Three rollers travel round inside a peristaltic pump head and flatten a silicone tube against a curved bed of 25.9 mm radius. Each runs on a pin 15.5 mm from the rotor's axis and must leave a gap of 2.4 mm to the bed; the largest tube is 11.1 mm outside with 1.6 mm walls. The discs that hold the pin stand 21 mm apart, and the shaft between them is 14 mm thick. Two ball bearings, 4 × 9 × 4 mm, carry the roller, 12 mm apart on either side of a 5.4 mm collar on the pin. The tube presses with up to 175 N, and if it splits the roller gets wet. A year's pumps take 9,000 rollers.

The gap decides the diameter: 2 × (25.9 - 15.5 - 2.4) = 16 mm. That also leaves 0.5 mm to the shaft.

Pressed flat, the largest tube is π/2 × (11.1 - 3.2) + 3.2 = 15.6 mm wide. The roller is 20 mm long with 0.5 mm chamfers, so its straight face of 19 mm takes the whole tube, and 0.5 mm stays free to each disc.

It is turned from 303 bar, which cuts easily, and passivated because a split tube will wet it. Turning also gives the bearing seats the accuracy they need.

The seats are 8.994 mm across and 4 mm deep, so the bearings end flush. They are a light press fit: the roller turns under a load that stays on one side, and a loose outer ring would creep round in its seat. Between the seats the bore is 7.5 mm. That leaves a shoulder of about 0.75 mm for each outer ring and clears the pin's collar by 1 mm all round.

The model, in CadQuery:

```python
"""Roller."""

import cadquery as cq

ROLLER_D = 16
ROLLER_L = 20
ROLLER_BORE = 7.5
ROLLER_BEARING = (4, 9, 4, 5.6)
ROLLER_SEAT = ROLLER_BEARING[1] - 0.006

wide = ROLLER_BEARING[2]
roller = (
    cq.Workplane("XY")
    .cylinder(ROLLER_L, ROLLER_D / 2)
    .edges("%CIRCLE")
    .chamfer(0.5)
    .faces(">Z")
    .workplane()
    .cboreHole(ROLLER_BORE, ROLLER_SEAT, wide)
    .faces("<Z")
    .workplane()
    .hole(ROLLER_SEAT, wide)
)

result = roller
```
